At the far end of a panel's breaker rows, two live bars of opposite lines must be held down and shielded. Datum: midway between their end screws, on the bars' top faces.

The bars are 35 x 6 mm at x = ±54, and end at y = 10; heat can add 0.54 mm. Screws of 4.83 mm go down through them at y = 0 into a moulded base, whose floor lies at z = -6. Their heads are live, 9.5 mm wide and 3.4 mm high. The last breakers reach to y = -11.2, and their connector's top lies at z = 21.5.

A separate lid closes the top at z = 20, and hooks under z = 0 at x = ±79.8. Earthed brackets stand at x = ±93.5. In a fault the bars repel each other with 535 N/m.

Annual need: 4,000, for dry rooms.

The job is to hold two live bar ends and keep their screws away from the breakers. I mould one bridge across both bars in glass-filled, flame-retardant PBT, which is stiff enough to clamp with and doesn't feed a flame.

It is a trough of 160 x 22 mm, 20 mm high, with its floor and outer walls 2.5 mm thick. Each screw head lies at the bottom of a pocket, about 14 mm below the rim. A third pocket lies between them. At its underside the support covers the bars' ends by 0.8 mm, more than the 0.54 mm that they grow.

On the breakers' side a shield rises 13.5 mm above the rim. It ends 12 mm above the last connector, so the air path to the screws has to climb over it.

Feet 6 mm deep stand astride each bar, with 0.6 mm of play a side. They reach the base's floor, and so can share the clamping load with the bar. In a fault they hold 535 x 0.022 = 12 N. Both ends of the floor are left free for the lid's hooks.

The part in build123d (millimetres):

```python
"""End support. Clamps the bars at the far end of the rows, which lie toward -y. Of its three pockets the middle one serves three-phase panels."""

from math import radians, tan
from build123d import *

DOWN = (Align.CENTER, Align.CENTER, Align.MAX)
NO_10_CLEAR = 5.4
WALL, DRAFT, BASE_W, BASE_R = 2.5, 0.6, 228, 3
WEB_T = 1.8  # ribs
POCKET_R, ROOT_R = 1, 0.6
BUS_X, BUS_W, BUS_T = 54, 35, 6
SHIELD_H, SHIELD_FOOT_X, SHIELD_TOP_X, SHIELD_R = 13.5, 76, 64, 4
SUPPORT_W, SUPPORT_L, SUPPORT_H = 160, 22, 20
POCKET_X = 27
SUPPORT_FOOT_L = 19


def level(z, sign=1):
    return Plane((0, 0, z), x_dir=(1, 0, 0), z_dir=(0, 0, sign))


def block(xs, ys, z, high, draft=0, mode=Mode.ADD):
    """A wall, pad or pocket between two x and two y, which rises from z (or hangs, if high is negative) with draft."""
    wide, long, lean = abs(xs[1] - xs[0]), abs(ys[1] - ys[0]), abs(high) * tan(radians(draft))
    with Locations((sum(xs) / 2, sum(ys) / 2, z + high / 2)):
        Wedge(wide, abs(high), long, lean, lean, wide - lean, long - lean, rotation=(90 if high > 0 else -90, 0, 0), mode=mode)


def rounded_block(xs, ys, z, high, r, draft=DRAFT, mode=Mode.ADD):
    """A block or pocket with all its edges rounded, but for those of the face that it starts from."""
    with BuildPart() as lump:
        block(xs, ys, z, high, draft)
        fillet(lump.edges().filter_by(lambda edge: abs(edge.center().Z - z) > r / 2), r)
    add(lump.part, mode=mode)


def outline(r, *areas):
    """These rectangles (two x, two y) as one sketch, with round corners."""
    with BuildSketch() as plan:
        for xs, ys in areas:
            with Locations((sum(xs) / 2, sum(ys) / 2)):
                Rectangle(abs(xs[1] - xs[0]), abs(ys[1] - ys[0]))
        fillet(plan.vertices(), r)
    return plan.sketch


def drafted(plan, z, high, angle=DRAFT):
    """What rises from a sketch that lies at z (or hangs, if high is negative), with draft on its sides."""
    with BuildPart() as prism:
        extrude(Pos(0, 0, z) * plan, high, dir=(0, 0, 1))
        draft(prism.faces().filter_by(Plane.XY, reverse=True), level(z, 1 if high > 0 else -1), angle)
    return prism.part


def hollows(edges, low, high):
    """Of these edges, the hollow ones whose middles lie between two heights."""
    return edges.filter_by_position(Axis.Z, low - 0.01, high + 0.01).filter_by(lambda edge: edge.is_interior)


def inside_corners(part, z):
    """The hollow edges that lie at this height."""
    return hollows(part.edges().filter_by(Plane.XY), z, z)


def span(size, middle=0):
    return middle - size / 2, middle + size / 2


def handed(side, pair):
    return side * pair[0], side * pair[1]


def holes(places, d, deep):
    """Plain holes, down from these places."""
    with Locations(*places):
        Cylinder(d / 2, deep, align=DOWN, mode=Mode.SUBTRACT)


def fin(foot_x, top_x, high, t, r=0):
    """A drafted wall along x with sloping shoulders, which stands on z = 0."""
    with BuildPart() as wall:
        with BuildSketch(Plane.XZ) as face:
            Polygon((-foot_x, 0), (foot_x, 0), (top_x, high), (-top_x, high), align=None)
            if r:
                fillet(face.vertices().group_by(Axis.Y)[-1], r)
        extrude(amount=t, both=True)
        block(span(BASE_W), span(t), 0, high, DRAFT, Mode.INTERSECT)
    return wall.part


outer = (POCKET_X + WEB_T / 2, SUPPORT_W / 2 - WALL)
with BuildPart() as support:
    add(drafted(outline(BASE_R, (span(SUPPORT_W), span(SUPPORT_L))), SUPPORT_H, -SUPPORT_H))
    for xs in (handed(-1, outer), span(2 * POCKET_X - WEB_T), outer):
        rounded_block(xs, span(SUPPORT_L - 2 * WALL), SUPPORT_H, WALL - SUPPORT_H, POCKET_R, mode=Mode.SUBTRACT)
    # Shield between the last breakers and the bus screws
    add(Pos(0, (WALL - SUPPORT_L) / 2, SUPPORT_H) * fin(SHIELD_FOOT_X, SHIELD_TOP_X, SHIELD_H, WALL, SHIELD_R))
    # Feet, astride each bar
    for x in (-BUS_X, BUS_X):
        for foot in span(BUS_W + 2 * ROOT_R + WEB_T, x):
            block(span(WEB_T, foot), span(SUPPORT_FOOT_L), 0, -BUS_T, DRAFT)
    fillet(inside_corners(support, 0), ROOT_R)
    holes([(x, 0, WALL) for x in (-BUS_X, 0, BUS_X)], NO_10_CLEAR, WALL)

result = support.part
```
